- One of two hooks that hold a 5 kg carton by its lid under a drone. Datum: the pivot's axis; X away from the carton's middle, Z up, in mm.
- Pivot: 5 mm shoulder, with a plain bush 7 outside.
- Lid: 6 thick, underside at Z = -26. Its slot, 12 wide, runs from X = 0 to 36; the hook bears on the lid inward of X = 0.
- A lid held 5 too low must still be caught and lifted.
- Between pivot and lid it passes a slot 6 wide in a tray, from X = -14 to 38.
- A push link acts nearly level on an M3 pin at (8, 13.9) when shut, and swings the hook about 60° outward to open.
- Load: 75 N, half the parcel at 3 g.
- Rain, and rubbing on wood and card; 200 a year.

The hook is a flat lever, so I cut it by laser from 4 mm stainless 304. That leaves 1 mm on each side in the tray's slot, and wear exposes no coating.

The toe reaches 17 mm inward, and its tip lies 32.3 mm from the pivot. As it swings past the slot's edge the tip is therefore 32.3 mm down, under a lid that hangs at 31. A ramp 4 mm long and 1.5 mm deep then lifts the lid onto the flat.

With 75 N at the flat's inner end, 13 mm from the pivot, the 9 mm wide shank sees 75 x 18.5 = 1,390 N mm and some tension, about 28 MPa. That is far below yield, even if one hook took the whole parcel.

The eye is 20 mm across around the pressed-in bush. A laser's hole is too rough to hold the bush, so its seat is cut small and reamed to 7 H7. The lever above it has an M3 thread for the link's pin.

CAD program (OpenSCAD, mm):

```openscad
// Hook.
// Pivot at the origin, toe at -X. Drawn flat: Y here is the brief's Z, up.
// The long toe swings under a lid that is held 5 low, and lifts it home.

$fn = 96;
eps = 0.01;

CARTON_TOP = 216;
CARTON_LID = 6;
HOOK_Z = 236;
HOOK_T = 4;
HOOK_BUSH = 7;
LEVER = 16;
LEVER_ANGLE = 30;
TOE = 17;
TOE_RAMP = [4, 1.5];
SHANK = 10;

// The points of the arc of radius r that rounds corner p, on the way from a to b.
function rounded(a, p, b, r) =
    let (
        d = p - a,
        e = b - p,
        heading = atan2(d.y, d.x),
        turn = atan2(d.x * e.y - d.y * e.x, d * e),
        side = sign(turn),
        back = r * tan(abs(turn) / 2),
        centre = p - back * [cos(heading), sin(heading)]
                   + side * r * [-sin(heading), cos(heading)],
        steps = ceil($fn * abs(turn) / 360)
    )
    [for (i = [0 : steps])
        let (t = heading + turn * i / steps)
        centre + side * r * [sin(t), -cos(t)]];

// A polygon; a corner's third number rounds it.
module outline(corners) {
    n = len(corners);
    xy = [for (c = corners) [c[0], c[1]]];
    polygon([
        for (i = [0 : n - 1])
            each len(corners[i]) == 3
                ? rounded(xy[(i + n - 1) % n], xy[i], xy[(i + 1) % n], corners[i][2])
                : [xy[i]]
    ]);
}

LEVER_PIN = [LEVER * sin(LEVER_ANGLE), LEVER * cos(LEVER_ANGLE)];

module hook() {
    drop = HOOK_Z - CARTON_TOP + CARTON_LID;
    difference() {
        linear_extrude(HOOK_T)
            union() {
                outline([
                    [1, 0],
                    [1, -drop, 1],
                    [TOE_RAMP[0] - TOE, -drop, 6],
                    [-TOE, -drop - TOE_RAMP[1], 0.8],
                    [-TOE, -drop - 4, 1],
                    [0, -drop - 8, 6],
                    [SHANK, -drop - 8, 7],
                    [SHANK, 0]
                ]);
                circle(SHANK);
                hull() {
                    circle(d = 10);
                    translate(LEVER_PIN) circle(d = 10);
                }
            }
        translate([0, 0, -eps])
            cylinder(h = HOOK_T + 2 * eps, d = HOOK_BUSH);
        translate([LEVER_PIN.x, LEVER_PIN.y, -eps])
            cylinder(h = HOOK_T + 2 * eps, r = 1.5);
    }
}

hook();
```
